- Links a roll cradle to the lift that raises it.
- Datum: the foot's middle in plan; "out" points toward the shaft's end.
- From below, all 12 mm inward of the middle:
  - a push tube, 80 mm in diameter, with M8 threads at ±32.5 mm;
  - two guide columns, 45 mm in diameter, at ±90 mm, each with a 20 mm spigot 8 mm high and an M10 thread.
- On top: a cradle 50 x 305 mm, with M12 screws at ±130 mm and 10 mm pins at ±75 mm, 10 mm out. One pin has a 12 mm collar.
- On the outer side: an end stop, clamped by M10 screws within 52 mm of the middle.
- Loads: 7.4 kN down; 1.2 kN outward on the stop, about 95 mm above its screws.
- Lowered, it ends 2 mm above a casing.
- 240 a year.

The weight passes straight from cradle to tube, so the foot is mostly a solid block for threads and seats. Bright S355 bar, 50 x 45 mm, is sawn to 365 mm and keeps its drawn faces.

The spigot seats, 20 mm wide and 9 mm deep, are bored from below and place the columns. The screws for columns and tube sink into counterbores, so the cradle lies flat over them. Both pin holes have a seat for a collar, and once the cradle is on, the collared pin can't work out.

The stop is held by five M10 threads, 19 mm deep, in two rows 16 and 33 mm up. Two rows resist its tilting: 1.2 kN x 95 mm is only 0.1 kN m. The 45 mm height gives room for both rows, and it leaves 25 mm of steel between each spigot's seat and the screw head above it.

Powder coat protects the block. Its threads, pin holes, counterbores and spigot seats are masked, and so are the faces where the cradle, tube, columns and stop bear: the spigots have only 0.04 mm of play, less than one layer of coat, and screws lose their grip over paint.

The model, in CadQuery:

```python
"""Cradle foot."""

import cadquery as cq

FOOT = (50, 365, 45)
STOP_SCREW_PITCH = 52
STOP_SCREW_Z = (16, 33)
JACK_X = -12
COLUMN_PITCH = 180
COLUMN_SPIGOT = (20, 8)
COLUMN_THREAD = (10, 30)
LIFT_NUT_PCD = 65
DOWEL, DOWEL_X, DOWEL_PITCH, CRADLE_SCREW_PITCH = (10, 30), 10, 150, 260
COLLAR_SEAT = (3, 2.2)
PITCH = {3: 0.5, 4: 0.7, 5: 0.8, 6: 1, 8: 1.25, 10: 1.5, 12: 1.75, 16: 2}
CLEAR = {3: 3.4, 4: 4.5, 5: 5.5, 6: 6.6, 8: 9, 10: 11, 12: 13.5, 16: 17.5}
CAP_HEAD = {3: 5.5, 4: 7, 5: 8.5, 6: 10, 8: 13, 10: 16, 12: 18}


def pair(x, pitch):
    """Two points at x, a pitch apart in y."""
    return [(x, -pitch / 2), (x, pitch / 2)]


def revolved(profile, at, plane):
    """(radius, z) turned about the plane's normal at each point."""
    tool = cq.Workplane("XZ").polyline(profile).close().revolve(360, (0, 0), (0, 1)).val()
    return plane.pushPoints(at).eachpoint(lambda loc: tool.moved(loc), True)


def blind_tap(d, depth, at, plane):
    """A thread, and under it three pitches of the tapping drill with its point."""
    core, floor = (d - PITCH[d]) / 2, -depth - 3 * PITCH[d]
    return revolved(
        [(0, 0), (d / 2, 0), (d / 2, -depth), (core, -depth), (core, floor), (0, floor - 0.6 * core)], at, plane
    )


def dowel_hole(d, depth, at, plane):
    """Reamed, over the point of its drill."""
    return revolved([(0, 0), (d / 2, 0), (d / 2, -depth), (0, -depth - 0.3 * d)], at, plane)


CRADLE_DOWELS = pair(DOWEL_X, DOWEL_PITCH)
STOP_SCREWS = [(k * STOP_SCREW_PITCH / 2, STOP_SCREW_Z[(k + 1) % 2]) for k in range(-2, 3)]

x, y, z = FOOT
columns = pair(JACK_X, COLUMN_PITCH)
column_screw = COLUMN_THREAD[0]
top = cq.Workplane("XY", origin=(0, 0, z))

result = (
    cq.Workplane("XY")
    .box(x, y, z, centered=(True, True, False))
    .copyWorkplane(top)
    .pushPoints(columns)
    .cboreHole(CLEAR[column_screw], CAP_HEAD[column_screw] + 2, column_screw + 1)
    .pushPoints(pair(JACK_X, LIFT_NUT_PCD))
    .cboreHole(CLEAR[8], CAP_HEAD[8] + 2, 9)
    # For the collar of a diamond pin.
    .pushPoints(CRADLE_DOWELS)
    .hole(DOWEL[0] + COLLAR_SEAT[0], COLLAR_SEAT[1])
    .pushPoints(pair(0, CRADLE_SCREW_PITCH))
    .hole(12)
    .copyWorkplane(cq.Workplane("XY"))
    .pushPoints(columns)
    .circle(COLUMN_SPIGOT[0] / 2)
    .cutBlind(COLUMN_SPIGOT[1] + 1)
    .cut(dowel_hole(DOWEL[0], DOWEL[1] / 2 + 2, CRADLE_DOWELS, top))
    .cut(blind_tap(10, 19, STOP_SCREWS, cq.Workplane("YZ", origin=(x / 2, 0, 0))))
)
```
